Shaft of a 400 W servo motor that drives a planetary gearhead. Positions run along the axis from the motor's rear face, in mm.

- 19.5 to 25: encoder hub, 6.04 bore, bonded, stopping against a shoulder at 25.
- 27 to 35: ball bearing, 10 bore, against a shoulder at 35.
- 41 to 77: rotor stack between two balance rings, 17.0 bore, bonded. The sheets have an inward tab, 2.9 wide, that reaches to 7.48 from the axis.
- 80 to 87: ball bearing with C4 play, 15 bore, against a shoulder at 80.
- 90.6: lip of a 15 mm grease seal.
- 91.7: front end. It takes a sun gear with a 5.02 shank, 12 long, pressed in.
- Torque 1.27 N m, 2.5 N m in bursts; up to 4,000 rpm.
- 1,500 a year.

The torque hardly loads the shaft: 2.5 N m gives only a few MPa in a 15 mm section. The sun's press fit loads it far more, with an equivalent stress of about 730 MPa at the wall of the hole. The seats set the diameters.

The shaft is turned from 42CrMo4, quenched and tempered to a yield point of at least 750 MPa for the sake of that press fit, and the bearing seats are ground 0.005 mm over size. The seal lip rubs at 3.1 m/s, so its track is hardened. Every ground shoulder has a relief 1.1 mm wide and 0.2 mm deep for the wheel.

Diameters rise from the rear, 6, 10, 13 and 16.96 mm, up to a 19 mm collar. The rotor parts therefore all slide on from behind and stop at the collar, whose other face locates the front bearing. The 16.96 mm seat leaves 0.04 mm for the bond.

A milled keyway, 3 mm wide, takes the sheets' tabs. It runs out over the 13 mm neck, so the tabs enter freely.

The sun's hole is 5.00 mm and 13.5 mm deep. With 0.02 mm of interference and a friction of 0.12, the press fit holds about 19 N m. It lies under the front bearing and swells that seat by about 0.007 mm, to 0.012 mm over size, so this bearing has C4 play.

The model, in CadQuery:

```python
"""Motor shaft."""

import cadquery as cq

EDGE = 0.3  # broken edges
LEAD = 0.5  # lead-in chamfers
SPIGOT_END = 43
STACK_START, SHEET, SHEETS = SPIGOT_END, 0.5, 64
STACK_L = SHEET * SHEETS
STACK_END = STACK_START + STACK_L
CORE_BORE = 17
TAB_W, TAB_H = 3, 1
BALANCE_T = 2
BOND = 0.04  # play of a bonded seat, on the diameter
K5 = 0.005  # a bearing's journal over its nominal size
REAR_BEARING, REAR_BEARING_Z = (10, 26, 8), 27  # 6000
FRONT_BEARING, FRONT_BEARING_Z = (15, 28, 7), 80  # 6902
SHAFT_TAIL_D, SHAFT_TAIL_Z, SHAFT_NECK_D, CORE_SEAT_Z, SHAFT_COLLAR_D, SHAFT_NOSE_Z = 6, 19.5, 13, 40, 19, 91.7
ENCODER_HUB_END = 25
SUN_SHANK_D, SUN_SHANK_L = 5, 12
FLOAT = 0.1  # gap under the sheets' tabs
RELIEF_W, RELIEF = 1.1, 0.2  # grinding reliefs


def turned(rows):
    """A solid of revolution from rows of (diameter, z)."""
    return (
        cq.Workplane("XZ")
        .polyline([(d / 2, z) for d, z in rows])
        .close()
        .revolve(360, (0, 0, 0), (0, 1, 0))
    )


def bored(rows):
    """All that lies inside these rows: a shaft, or the room in a bore."""
    return turned([(0, rows[0][1]), *rows, (0, rows[-1][1])])


def blind_hole(d, depth):
    """A hole from z = 0 down, with its lead-in and the drill's point."""
    return turned([(0, 0), (d + EDGE, 0), (d, -EDGE / 2), (d, -depth), (0, -depth - 0.3 * d)])


REAR_JOURNAL_D, FRONT_JOURNAL_D, CORE_SEAT_D = REAR_BEARING[0] + K5, FRONT_BEARING[0] + K5, CORE_BORE - BOND
REAR_SHOULDER, COLLAR_Z = REAR_BEARING_Z + REAR_BEARING[2], STACK_END + BALANCE_T
SHAFT_REAR = [(SHAFT_TAIL_D - 2 * EDGE, SHAFT_TAIL_Z), (SHAFT_TAIL_D, SHAFT_TAIL_Z + EDGE), (SHAFT_TAIL_D, ENCODER_HUB_END),
              (REAR_JOURNAL_D - 2 * LEAD, ENCODER_HUB_END), (REAR_JOURNAL_D, ENCODER_HUB_END + LEAD), (REAR_JOURNAL_D, REAR_SHOULDER), (SHAFT_NECK_D, REAR_SHOULDER),
              (SHAFT_NECK_D, CORE_SEAT_Z), (CORE_SEAT_D - 2 * LEAD, CORE_SEAT_Z), (CORE_SEAT_D, CORE_SEAT_Z + LEAD), (CORE_SEAT_D, COLLAR_Z), (SHAFT_COLLAR_D, COLLAR_Z)]
SHAFT_FRONT = [(FRONT_JOURNAL_D - 2 * EDGE, SHAFT_NOSE_Z), (FRONT_JOURNAL_D, SHAFT_NOSE_Z - 2 * EDGE), (FRONT_JOURNAL_D, FRONT_BEARING_Z), (SHAFT_COLLAR_D, FRONT_BEARING_Z)]
SHAFT_RELIEFS = [(REAR_JOURNAL_D, REAR_SHOULDER - RELIEF_W), (CORE_SEAT_D, COLLAR_Z - RELIEF_W), (FRONT_JOURNAL_D, FRONT_BEARING_Z)]
SUN_SEAT_L = SUN_SHANK_L + 1.5
TAB_WAY_END = STACK_END + TAB_W / 2


def relief(d, z):
    """The groove that lets a grinding wheel run out at a shoulder."""
    return turned([(d - 2 * RELIEF, z), (d + 1, z), (d + 1, z + RELIEF_W), (d - 2 * RELIEF, z + RELIEF_W)])


shaft = bored([*SHAFT_REAR, *SHAFT_FRONT[::-1]])
for d, z in SHAFT_RELIEFS:
    shaft = shaft.cut(relief(d, z))
shaft = shaft.cut(blind_hole(SUN_SHANK_D, SUN_SEAT_L).translate((0, 0, SHAFT_NOSE_Z)))

# keyway for the laminations' tabs
keyway = (
    cq.Workplane("XZ", origin=(0, CORE_SEAT_D / 2 - TAB_H - FLOAT, 0))
    .center(0, (CORE_SEAT_Z - TAB_W + TAB_WAY_END) / 2)
    .slot2D(TAB_WAY_END - CORE_SEAT_Z + TAB_W, TAB_W, 90)
    .extrude(-TAB_W)
)

result = shaft.cut(keyway)
```
